The right flank of a tracked robot's aluminium cover is a vertical panel whose front end turns in toward the nose, and this part is both. From the foot of that turn, measured rearward and up in mm, the flank meets the neighbouring cover sheets along the line (0, 38), (289, 125), (794, 125), (1094, 66), (1121, 0), and the front part, turned in 16.5 degrees, meets the visor's corner 119 mm along it and 54 mm up. M5 screws with 9.5 mm heads sit behind it, 13 mm up, at 294 and 786 mm rearward and 54 mm along the front part, and must be reached from outside; the track's lugs run 50 mm below the foot, mud and hands touch its edges, and 60 are needed a year.

Flank and cheek meet at only 16.5 degrees, so I fold them from one blank and save a weld on the most visible corner. The sheet is 2 mm 5052 aluminium, which folds well and welds to the other cover sheets. At 60 a year, laser and press brake need no tool of their own.

The upper outline follows the neighbours' corners, so each seam closes edge to edge. The lower edge is straight, level with the foot, and stays 50 mm above the lugs. The cheek's front edge is cut back below the visor's corner.

Three 12 mm holes, two in the flank and one in the cheek, let the 9.5 mm screw heads and a key pass. The free edges are brushed to a 0.3 mm break, because people touch them and paint thins on a sharp edge. Edges that will be welded stay square. The break on the front edge runs right up to the visor's corner: if it stopped short of the weld, the last 7.6 mm would stay square where hands touch it.

CAD program (CadQuery, mm):

```python
"""Right skirt, where it stands on the robot: y runs rearward and z up, and the foot of the turn lies at (-332, -489, 395). It is drawn as the left one and mirrored."""

import cadquery as cq
from cadquery import Vector

STATIONS = (-195, 297)  # y of the flank's two screws
COVER_T, COVER_X, COVER_Z, SKIRT_Z = 2, 332, 520, 395  # aluminium sheet
BROW = Vector(276, -477, COVER_Z)
SHOULDER, HIP = Vector(COVER_X, -200, COVER_Z), Vector(COVER_X, 305, COVER_Z)
CREST, HEEL = Vector(255, 581, COVER_Z), Vector(COVER_X, 632, SKIRT_Z)
JAW = Vector(COVER_X, -489, 433)
PEAK_Y, PEAK_Z, HAUNCH_Z = -603, 449, 461
FACET_WAY = (JAW - BROW).cross(SHOULDER - BROW).normalized()
PEAK = Vector(BROW.x - (FACET_WAY.y * (PEAK_Y - BROW.y) + FACET_WAY.z * (PEAK_Z - BROW.z)) / FACET_WAY.x, PEAK_Y, PEAK_Z)  # the visor's corner lies in the plane of JAW, BROW and SHOULDER
HAUNCH = Vector(COVER_X, CREST.y + (HEEL.y - CREST.y) * (COVER_Z - HAUNCH_Z) / (COVER_Z - SKIRT_Z), HAUNCH_Z)
CHEEK_WAY = Vector(PEAK.x - JAW.x, PEAK.y - JAW.y, 0).normalized()
CHEEK_OUT = Vector(-CHEEK_WAY.y, CHEEK_WAY.x, 0)
CHEEK_EDGE = [(116, 442), (77, 428), (62, SKIRT_Z)]  # front edge: distance from the crease, z
CHEEK_HOLE, SKIRT_HOLE_Z, SKIRT_HOLE_D = 54, 408, 12
EDGE_BREAK = 0.3  # brushed onto the free edges, as the sheet is too large for the tumbler
SETBACK = COVER_T * -CHEEK_WAY.x / (1 - CHEEK_WAY.y)  # from the crease to where the bend begins


def make_flank():
    corners = [(p.y, p.z) for p in (HEEL, HAUNCH, HIP, SHOULDER)]
    front = JAW.y + SETBACK
    return (
        cq.Workplane("YZ", origin=(COVER_X, 0, 0))
        .polyline([(front, SKIRT_Z), *corners, (front, JAW.z)])
        .close()
        .pushPoints([(y, SKIRT_HOLE_Z) for y in STATIONS])
        .circle(SKIRT_HOLE_D / 2)
        .extrude(COVER_T)
    )


def make_cheek():
    """The skirt's front cheek, drawn by distance from the crease and z."""
    reach = (PEAK - JAW).dot(CHEEK_WAY)
    return (
        cq.Workplane(cq.Plane(origin=(JAW.x, JAW.y, 0), xDir=CHEEK_WAY, normal=CHEEK_OUT * -1))
        .polyline([(SETBACK, SKIRT_Z), (SETBACK, JAW.z), (reach, PEAK.z), *CHEEK_EDGE])
        .close()
        .pushPoints([(CHEEK_HOLE, SKIRT_HOLE_Z)])
        .circle(SKIRT_HOLE_D / 2)
        .extrude(-COVER_T)
    )


def make_bend():
    first = Vector(1, 0, 0)
    middle = (first + CHEEK_OUT).normalized()
    inner, outer = [[((way * r).x, (way * r).y) for way in (first, middle, CHEEK_OUT)] for r in (COVER_T, 2 * COVER_T)]
    return (
        cq.Workplane("XY", origin=(COVER_X - COVER_T, JAW.y + SETBACK, SKIRT_Z))
        .moveTo(*inner[0])
        .threePointArc(inner[1], inner[2])
        .lineTo(*outer[2])
        .threePointArc(outer[1], outer[0])
        .close()
        .extrude(JAW.z - SKIRT_Z)
    )


def is_free(edge):
    """Whether an edge runs along the foot, the cheek's front or a hole, and not across the sheet."""
    middle = edge.Center()
    cheek_foot_y = JAW.y + CHEEK_WAY.y * CHEEK_EDGE[-1][0]
    along = abs(edge.Length() - COVER_T) > 1e-4
    return along and (edge.IsClosed() or middle.z < SKIRT_Z + 1e-3 or middle.y < cheek_foot_y)


left_skirt = make_flank().union(make_bend()).union(make_cheek())
left_skirt = left_skirt.edges().filter(is_free).chamfer(EDGE_BREAK)

result = left_skirt.mirror("YZ")
```
